Pushing a hob's knob down has to open a safety valve that lies on its side next to the spindle. The lever between them is yours.

Datum: spindle axis, and the gas rail's axis below it; rear is +y, in mm. A ring round the spindle, 9.4 inside and 14 outside, has its underside at z = 43.2 and sinks 3.5 with the knob. The valve pin lies along y at x = 24, z = 17.5; its flat head, 7 wide, faces forward at y = -7.5 and is pushed rearward.

At full push the pin must move 2.4 to 3.4, against 7.5 N. With the knob at 2 mm of push it must move less than 0.9. The pivot is a 2.5 mm dowel along x at y = 13, z = 40.5, in a support from x = 6.9 to 23.1 whose top face, at z = 37.5, can serve as a rest. The same face runs on under the ring, 10 mm round the spindle, and the ignition switch above it is open to the lever only from x = 4.7 to 7.2, behind y = -2 and below z = 43. Four per hob: 400,000 a year.

The push comes down at the spindle and must go rearward 24 mm to the side and about 26 mm lower, so I make a bell crank with two cheeks joined by a back. It is stamped and bent from 1.5 mm galvanised steel and then tumbled.

One cheek has a nose that reaches 14 mm forward under the ring. The other has a tail that hangs 22.5 mm below the pivot, in front of the pin's head. The ring meets the nose after about 1.8 mm, so at 2 mm of push the pin has moved only some 0.3 mm. Right down, the lever turns 7.3 degrees and the pin moves 2.9 mm. The nose's underside then clears the face below it by 0.2 mm.

At that angle the tail's arm has grown to 24 mm. The ring presses the nose about 13 mm from the pivot, with 7.5 x 24/13 = 14 N. The nose's thinnest part, 1.8 mm high and 5.1 mm from that contact, sees about 88 MPa, below the steel's yield.

The cheeks straddle the support with 0.2 mm a side, on holes of 2.6 mm. The back, 6 mm high, lies on the support at rest.

The part in FreeCAD (millimetres):

```python
"""Valve lever. A bell crank. From about halfway down the push, the ring round the spindle presses its nose down, and its tail drives the valve pin. Drawn with x from the spindle's axis, but y and z from the pivot's."""

import FreeCAD as App
import Part
from FreeCAD import Vector

BODY_TOP = 34.5
OUTLET_Z = 17.5
PIN_SLOT = 2.6
COVER_T = 3
VALVE_X = 24
VALVE_FRONT = 1
RETURN_L = 7
VALVE_HEAD = 1.5
VALVE_PIN_Y = VALVE_FRONT - RETURN_L - VALVE_HEAD
PIVOT_Y = 13
NOSE_X = 5.95
LEVER_H = 6
LEVER_BACK = 7
PIVOT_Z = BODY_TOP + COVER_T + LEVER_H / 2
STRIP_T = 1.5
CHEEK_Y, TAIL_Y, TAIL_Z = 4, VALVE_PIN_Y - PIVOT_Y, OUTLET_Z + 0.5 - PIVOT_Z
NOSE = [(-1.5, LEVER_H / 2, 2), (-7.5, 0, 2), (-14, 1, 0.8), (-14, -1, 0.8), (-4.3, -2.2, 2), (-2.5, -LEVER_H / 2, 2)]
TAIL = [(-2, LEVER_H / 2, 2), (TAIL_Y - 4, -13, 4), (TAIL_Y - 4, TAIL_Z, 1), (TAIL_Y, TAIL_Z, 1), (TAIL_Y, -15.5, 2), (1, -LEVER_H / 2, 2)]
HALF, KNEE = STRIP_T / 2, 1.5 * STRIP_T


def rounded_block(x, length, width, radius):
    """Block from the cheeks back, with its two upright back edges rounded."""
    block = Part.makeBox(length, width, LEVER_H, Vector(x, CHEEK_Y, -LEVER_H / 2))
    back = [
        e for e in block.Edges
        if abs(e.CenterOfMass.z) < 0.01 and e.CenterOfMass.y > CHEEK_Y + width - 0.01
    ]
    return block.makeFillet(radius, back)


span = VALVE_X - NOSE_X
depth = LEVER_BACK - CHEEK_Y
inside = rounded_block(NOSE_X + HALF, span - STRIP_T, depth - HALF, KNEE - HALF)
lever = rounded_block(NOSE_X - HALF, span + STRIP_T, depth + HALF, KNEE + HALF).cut(inside)

for x, corners in ((NOSE_X, NOSE), (VALVE_X, TAIL)):
    outline = [(CHEEK_Y, LEVER_H / 2), *(c[:2] for c in corners), (CHEEK_Y, -LEVER_H / 2)]
    points = [Vector(x - HALF, y, z) for y, z in outline]
    cheek = Part.Face(Part.makePolygon(points + points[:1])).extrude(Vector(STRIP_T, 0, 0))
    for y, z, radius in corners:
        corner = Vector(x, y, z)
        edge = min(cheek.Edges, key=lambda e: e.CenterOfMass.distanceToPoint(corner))
        cheek = cheek.makeFillet(radius, [edge])
    pin_hole = Part.makeCylinder(PIN_SLOT / 2, STRIP_T + 2, Vector(x - HALF - 1, 0, 0), Vector(1, 0, 0))
    lever = lever.fuse(cheek.cut(pin_hole))

result = lever.removeSplitter()
Part.show(result)
```
